- This part holds the inlet stub of a vacuum pump down on the pump's support. The stub carries the vacuum line and seals itself with an O-ring in the bore below.
- Datum: the inlet's axis at the support's flat pad.
- Stub: stainless 304, 55.5 mm in diameter for 6.5 mm above the pad. Below the pad it has a 62 mm collar in a 62.4 mm recess. The two parts are never separated.
- Pad: at least 83 mm wide, with M5 threads at the corners of a 66 mm square.
- Line clamp: 35 mm in radius, above this part. The screws must be reachable beside it.
- Room: a hoist's eye bolt leaves 42 mm from the axis on one side.
- Load: with the pump stopped and the line evacuated, 1.5 bar under the 48 mm stub lifts it with 270 N.
- Dry room air, 10 to 40 °C.
- Make 3,000 a year.

- **A separate plate.** Turning the stub and a square flange from one piece would waste most of a large bar. The flange is therefore laser-cut from 5 mm stainless 304 and welded to the stub, which is the same steel. The weld lies outside the vacuum, and the part is passivated after it.
- **Bore.** 56 mm leaves 0.25 mm round the stub. The stub stands 1.5 mm above the plate, which gives the weld a corner. The 62 mm collar cannot pass the bore, so it takes the lift directly.
- **Outline.** 82 mm square stays 1 mm inside the room beside the eye bolt and covers the collar's recess with nearly 10 mm to spare at each side.
- **Screws.** Four 5.5 mm holes on the 66 mm square lie 46.7 mm from the axis, clear of the 35 mm clamp body.
- **Thickness.** 270 N is 68 N a screw. At a lever of 18.7 mm, on a quarter of the bore's edge, 44 × 5 mm, that is about 7 MPa.

The model, in build123d:

```python
"""Inlet flange."""

from build123d import *

CLEAR = {5: 5.5, 6: 6.6, 8: 9}
FLANGE, FLANGE_T, FLANGE_SCREW, FLANGE_CORNER = 82, 5, 33, 5
STUB_SPIGOT = 55.5

with BuildPart() as flange:
    with BuildSketch() as plan:
        Rectangle(FLANGE, FLANGE)
        chamfer(plan.vertices(), FLANGE_CORNER)
        Circle(STUB_SPIGOT / 2 + 0.25, mode=Mode.SUBTRACT)
        with GridLocations(2 * FLANGE_SCREW, 2 * FLANGE_SCREW, 2, 2):
            Circle(CLEAR[5] / 2, mode=Mode.SUBTRACT)
    extrude(amount=FLANGE_T)

result = flange.part
```
